Heights count from the floor.
- Six of these carry a belt conveyor with a robot arm on its front rail.
- Top: the underside of an 80 mm high rail at 765 mm. An M8 bolt comes down through it on the leg's axis and reaches 21 mm into the leg.
- Bottom: a levelling foot with an M8 stud, which enters 22 mm; the leg's end is at 48 mm.
- A 40 mm square tie across the conveyor butts on the leg at 220 mm. On four of the six legs, a second 40 mm bar along the conveyor butts on it at 180 mm. Both have M8 threads in their ends.
- Loads: 900 N down, if an uneven floor leaves a 275 kg machine on three feet; 40 N sideways at the top from the arm.
- 240 a year.

The leg is 765 − 48 = 717 mm of 40 x 40 mm anodised T-slot profile in 6063-T6, with M8 tapped 28 mm deep into its core at both ends.

Two 9 mm cross holes take the bolts for the bars, 132 and 172 mm from the lower end and at right angles to each other. Being 40 mm apart, the bolts don't meet. Each hole is opened to 15 mm through the slot's lips, so that an M8 head drops in and seats on the slot's floor. I open both sides, which lets one piece serve left, right, front and rear. The two legs without a lengthwise bar simply leave that hole empty.

Stress is low: 900 N on about 610 mm² at a hole is 1.5 MPa, and 40 N x 717 mm adds 5 MPa in bending.

The model, in FreeCAD:

```python
"""Conveyor leg. It stands on z = 0, its lower end, which is 48 mm above the floor; x runs along the conveyor."""

import FreeCAD as App
import Part
from FreeCAD import Vector

X, Y, Z = Vector(1, 0, 0), Vector(0, 1, 0), Vector(0, 0, 1)
SIDES = (-1, 1)
TAP_DRILL = {8: 6.8}
CLEAR = {8: 9.0}

PROFILE, HALF = 40, 20
SLOT_MOUTH, SLOT_LIP, SLOT_WIDTH, SLOT_WALL, SLOT_DEPTH, SLOT_FLOOR = 8.2, 4.3, 20, 8.3, 11, 14.6
CORNER_R, CORNER_BORE, CORNER_BORE_AT = 3, 6, 15
CORE_THREAD, BOLT_ACCESS = 28, 15  # through bolts seat on the slot's floor
RAIL_TOP = 845
RAIL_BOTTOM = RAIL_TOP - 80
LEG_END = 48
LOW_RAIL_Z, LEG_TIE_Z = 180, 220
LENGTH = RAIL_BOTTOM - LEG_END


def cross_bolts(z, along):
    """Holes for M8 through bolts across a profile, opened from both sides for the head."""
    p = Z * z
    mouths = [Part.makeCylinder(BOLT_ACCESS / 2, SLOT_LIP + 0.7, p - along * (s * HALF), along * s) for s in SIDES]
    return mouths + [Part.makeCylinder(CLEAR[8] / 2, PROFILE, p - along * HALF, along)]


def tapped_ends():
    """Tapped holes in both ends of the core; threads are plain, at their major diameter."""
    return [
        Part.makeCylinder(8 / 2, CORE_THREAD),
        Part.makeCylinder(8 / 2, CORE_THREAD, Z * LENGTH, -Z),
    ]


def profile_bar():
    bar = Part.makeBox(PROFILE, PROFILE, LENGTH, Vector(-HALF, -HALF, 0))
    corners = [e for e in bar.Edges if abs(e.Length - LENGTH) < 1e-6]
    bar = bar.makeFillet(CORNER_R, corners)

    slot = [(SLOT_MOUTH, 0), (SLOT_MOUTH, SLOT_LIP), (SLOT_WIDTH, SLOT_LIP), (SLOT_WIDTH, SLOT_WALL), (SLOT_FLOOR, SLOT_DEPTH)]
    points = [Vector(HALF - depth, w / 2, 0) for w, depth in slot]
    points += [Vector(HALF - depth, -w / 2, 0) for w, depth in reversed(slot)]
    groove = Part.Face(Part.makePolygon(points + points[:1])).extrude(Z * LENGTH)

    voids = [Part.makeCylinder(TAP_DRILL[8] / 2, LENGTH)]
    voids += [groove.rotated(Vector(0, 0, 0), Z, angle) for angle in (0, 90, 180, 270)]
    voids += [
        Part.makeCylinder(CORNER_BORE / 2, LENGTH, Vector(sx * CORNER_BORE_AT, sy * CORNER_BORE_AT, 0))
        for sx in SIDES
        for sy in SIDES
    ]
    return bar.cut(voids)


leg = profile_bar()
for hole in cross_bolts(LOW_RAIL_Z - LEG_END, X) + cross_bolts(LEG_TIE_Z - LEG_END, Y) + tapped_ends():
    leg = leg.cut(hole)

result = leg.removeSplitter()
Part.show(result)
```
